Under a drone's nose, this shell protects wiring and carries the camera housing, a radar and two cable sockets. Datum: craft centre and the top plate's underside, y negative forward. Four M4 posts, 70 long, hang at (±140, -296) and (±42, -360). The camera housing screws to the front at x = ±48, 50 down, its cable passing 30 down in the middle. The radar hangs below at y = -355, with M3 screws at x = ±18 and a cable between. M16 panel sockets sit at (±82, -378), 28 down, facing 29 degrees outward from straight ahead and 11 degrees down. The frame begins behind y = -222, and the arm roots outside x = ±175. Rain, spray and sun; 120 a year.

I form it from 5.5 mm ASA sheet: a tray open at the top needs one simple tool, which fits 120 a year, and ASA bears sunlight. Forming stretches about 500 cm² of sheet over 1080 cm² of shell, which leaves the 2.5 mm drawn as an average; the deep corners come out thinner.

The floor's inner face rests on the 70 mm posts, so the outside is 72.5 below the plate. The rim stops 0.2 short of the plate; the posts, not the thin rim, therefore set the height. In plan the tray runs from y = -226 to -392 and is 342 wide at the top, just clear of frame and arm roots. Every wall leans by about 4 degrees or more for release from the tool.

Each front corner has a flat facet at the sockets' angle, so their flanges seat fully. The front is flat for the camera housing, and the floor for the radar. But the housing is 132 wide, and from 30 below the plate downward it overhangs the flat by up to 14 on each side. This leaves a gap of up to 8 behind its edges, through which spray can reach the 12 mm cable hole. A slit rubber grommet therefore closes this hole, with a 3 mm bore for each of the camera's two leads; it is pressed in from inside once the housing is on. Water behind the housing runs out again at the gap's lower end. Edges are rounded to 6 mm. All openings are drilled after forming, including two 4 mm drains in the floor.

The part in build123d (millimetres):

```python
"""The shell under the nose. Heights count from z = 0 far below it: the top plate's underside, the brief's datum, is at z = 750."""

import functools
import math
from typing import NamedTuple
from build123d import *

class Drill(NamedTuple):
    """A hole: where it enters, the way it goes, its size and full depth; thread is the tapped depth, end is "open", "cone" or "flat"."""
    at: tuple
    along: tuple
    d: float
    depth: float
    thread: float = 0
    end: str = "open"
    reamed: bool = False
    lead_in: float = 0
    pitch: float = 0


SIDES = (1, -1)
UP = (0, 0, 1)
DOWN = (0, 0, -1)
RIGHT = (1, 0, 0)
AFT = (0, 1, 0)
PITCH = {3: 0.5, 4: 0.7, 5: 0.8, 6: 1.0, 8: 1.25, 10: 1.5, 12: 1.75, 16: 2.0}
CLEAR = {3: 3.4, 4: 4.5, 5: 5.5, 6: 6.6, 8: 8.4, 10: 10.5}
ARM_Z = 717
FRAME_H = 66
ROOF_Z = ARM_Z + FRAME_H / 2
COVER_WALL = 2.5
COVER_EDGE = 6
CHIN_Z = 677.5
CHIN_RIM = ROOF_Z - 0.2
CHIN_BACK = -226
CHIN_FRONT = (-392, -386)
CHIN_FRONT_FACET = ((0, CHIN_FRONT[0], ROOF_Z), (70, CHIN_FRONT[0], ROOF_Z), (0, CHIN_FRONT[1], CHIN_Z))
CHIN_CHEEK = ((140, -337, CHIN_Z), (118, -355, 705), (78, -371, CHIN_Z))
CHIN_FACETS = [((0, 0, CHIN_Z), (70, 0, CHIN_Z), (0, -300, CHIN_Z)), ((0, 0, 780), (70, 0, 780), (0, -300, 780)), ((0, CHIN_BACK - 5, CHIN_Z), (70, CHIN_BACK - 5, CHIN_Z), (0, CHIN_BACK, ROOF_Z)),
               ((171, -226, ROOF_Z), (171, -322, ROOF_Z), (161, -226, CHIN_Z)), ((171, -322, ROOF_Z), (72, -392, ROOF_Z), (161, -322, CHIN_Z)), CHIN_CHEEK, CHIN_FRONT_FACET]
CHIN_WAY = Vector(0, CHIN_Z - ROOF_Z, CHIN_FRONT[0] - CHIN_FRONT[1]).normalized()
CHIN_FACE = Plane(origin=(0, sum(CHIN_FRONT) / 2, (CHIN_Z + ROOF_Z) / 2), x_dir=RIGHT, z_dir=CHIN_WAY)
SNOUT_SCREWS, CHIN_POSTS = [(s * 48, -14) for s in SIDES], [(s * x, y) for s in SIDES for x, y in ((140, -296), (42, -360))]
CHIN_DRAINS = [(s * 100, -260, 4) for s in SIDES]
PLUG_X = 82
PLUG_Z = 722
PLUG_STUD = (16, 12)
NOSE_RADAR_Y = -355
NOSE_RADAR_HOLES = [Drill((s * 18, NOSE_RADAR_Y, CHIN_Z), DOWN, 3, 7, 7, "flat") for s in SIDES]


def outline(points, plane=Plane.XY):
    """A face from corners (x, y) or (x, y, radius)."""
    face = Face(Wire.make_polygon([p[:2] for p in points]))
    for x, y, radius in (p for p in points if len(p) > 2):
        face = face.fillet_2d(radius, [face.vertices().sort_by_distance((x, y, 0))[0]])
    return plane * face


def block(low, high, corner=0, along=Axis.Z):
    """A box between two corners, its edges along one axis rounded."""
    low, high = [min(pair) for pair in zip(low, high)], [max(pair) for pair in zip(low, high)]
    box = Solid.make_box(*(b - a for a, b in zip(low, high)), Plane(tuple(low)))
    return box.fillet(corner, box.edges().filter_by(along)) if corner else box


def cut(*solids):
    add(list(solids), mode=Mode.SUBTRACT)


def seat(at, along, lift=0):
    """Where a screw stands that enters at a point, going along a way; lift is what it clamps above that point."""
    return Plane(origin=Vector(at) - Vector(along) * lift, z_dir=-Vector(along)).location


def core_d(hole):
    """The size of the drill: for a thread, the tap drill."""
    return round(hole.d - (hole.pitch or PITCH[hole.d]), 2) if hole.thread else hole.d


def drill(holes):
    cutters = []
    for hole in holes:
        r, core = hole.d / 2, core_d(hole) / 2
        side = [(r + hole.lead_in, 0), (r, -hole.lead_in)] if hole.lead_in else [(r, 0)]
        side += [(r, -hole.thread), (core, -hole.thread), (core, -hole.depth)] if 0 < hole.thread < hole.depth else [(r, -hole.depth)]
        point = core * math.tan(math.radians(20)) * (hole.end == "cone")
        cutter = Solid.revolve(outline([(0, 0), *side, (0, -hole.depth - point)], Plane.XZ), 360, Axis.Z)
        cutters.append(seat(hole.at, hole.along) * cutter)
    cut(*cutters)


def moved(hole, place):
    """The same hole, carried to another place."""
    at = (place * Pos(hole.at)).position
    return hole._replace(at=tuple(at), along=tuple((place * Pos(Vector(hole.at) + Vector(hole.along))).position - at))


def faceted(facets, inside, edge, wall=0, mirrors=((1, 1), (-1, 1))):
    """A convex body round a point, bounded by facets and their mirror images, its edges rounded; with wall, the room in it."""
    planes = {}
    for corners in facets:
        for sx, sy in mirrors:
            a, b, c = (Vector(sx * x, sy * y, z) for x, y, z in corners)
            normal = (b - a).cross(c - a).normalized()
            normal *= math.copysign(1, normal.dot(a - Vector(inside)))
            planes[tuple(round(v, 4) + 0 for v in normal)] = Plane(origin=a - normal * wall, z_dir=normal)
    core = block(Vector(inside) - Vector(750, 750, 750), Vector(inside) + Vector(750, 750, 750))
    for plane in planes.values():
        core = core.split(plane, Keep.BOTTOM)
    return core.fillet(edge - wall, core.edges())


CHEEK_PLANE = Plane(Face(Wire.make_polygon(CHIN_CHEEK)))
CHEEK_WAY = CHEEK_PLANE.z_dir * math.copysign(1, CHEEK_PLANE.z_dir.X)
PLUG_AT = CHEEK_PLANE.intersect(Axis((PLUG_X, 0, PLUG_Z), AFT))
PLUGS = [Plane(origin=(s * PLUG_AT.X, PLUG_AT.Y, PLUG_AT.Z), z_dir=(s * CHEEK_WAY.X, CHEEK_WAY.Y, CHEEK_WAY.Z), x_dir=(-CHEEK_WAY.Y, s * CHEEK_WAY.X, 0)).location for s in SIDES]
SNOUT_HOLES = [Drill(tuple(CHIN_FACE.from_local_coords(p)), tuple(-CHIN_WAY), CLEAR[4], COVER_WALL + 0.5) for p in SNOUT_SCREWS]
# spray gets behind the camera housing, so a slit grommet closes the 12 mm hole round the camera's leads
CHIN_HOLES = [*SNOUT_HOLES, Drill(tuple(CHIN_FACE.from_local_coords((0, 6.5))), tuple(-CHIN_WAY), 12, COVER_WALL + 0.5), *(moved(Drill((0, 0, 0), DOWN, PLUG_STUD[0] + 0.5, COVER_WALL + 0.5), plug) for plug in PLUGS),
              *(Drill((x, y, CHIN_Z), UP, d, COVER_WALL + 0.5) for x, y, d in (*((*p, CLEAR[4]) for p in CHIN_POSTS), *((*h.at[:2], CLEAR[3]) for h in NOSE_RADAR_HOLES), (0, NOSE_RADAR_Y, 10), *CHIN_DRAINS))]


@functools.cache
def chin_body(wall=0):
    return faceted(CHIN_FACETS, (0, -300, 720), COVER_EDGE, wall)


with BuildPart() as chin:
    add(chin_body())
    cut(chin_body(COVER_WALL))
    split(bisect_by=Plane.XY.offset(CHIN_RIM), keep=Keep.BOTTOM)
    drill(CHIN_HOLES)

result = chin.part
```
